Folding propeller blades swing on this part, which also ties the two plates of the propeller's hub together for good. From the underside of the lower plate, that plate is 1.8 mm thick with a 3.15 mm hole, a gap of 3.6 mm follows for the blade's eye, 3.4 mm high with a 3.2 mm bore, and then comes the upper bar, 2.1 mm thick, with a 2.15 mm hole that opens to 2.8 mm in its top 0.7 mm. Only 1.4 mm is free between the lower plate and the motor; the blade pulls outward with about 100 N at top speed, outdoors, and 120,000 pieces are needed a year.

At 120,000 a year a small stepped pin is a job for cold heading, and 304 stainless upsets well and doesn't rust in the blade's eye.

The shoulder is 3 mm across and 5.4 mm long, the lower plate plus the gap. The bar rests on it, so riveting can't pinch the blade, which keeps its 0.2 mm of end play. A 2 mm tenon passes through the bar and is riveted over to 2.8 mm in the recess, flush with the top.

The 100 N acts in the middle of the gap, and about half of it reaches the tenon. It bends the tenon's root by 49 N x 1.05 mm, about 65 MPa, which is low for 304. The head is 4.6 mm across and 1 mm high, so it clears the motor by 0.4 mm.

CAD program (CadQuery, mm):

```python
"""Blade rivet."""

import cadquery as cq

HUB_T = 1.8
BLADE_GAP = 3.6
BAR_T = 2.1
RIVET_D, RIVET_TENON, RIVET_HEAD, RIVET_UPSET = 3, 2, (4.6, 1), (2.8, 0.7)


def turned(profile):
    """The profile (r, z) revolved about z."""
    return cq.Workplane("XZ").polyline(profile).close().revolve(360, (0, 0), (0, 1))


def rivet_profile():
    shoulder, (head_d, head_h), (end_d, end_h) = HUB_T + BLADE_GAP, RIVET_HEAD, RIVET_UPSET
    top = shoulder + BAR_T
    return [
        (0, -head_h),
        (head_d / 2 - 0.3, -head_h),
        (head_d / 2, 0.3 - head_h),
        (head_d / 2, 0),
        (RIVET_D / 2, 0),
        (RIVET_D / 2, shoulder),
        (RIVET_TENON / 2, shoulder),
        (RIVET_TENON / 2, top - end_h),
        (end_d / 2, top - end_h),
        (end_d / 2, top),
        (0, top),
    ]


rivet = turned(rivet_profile())

result = rivet
```
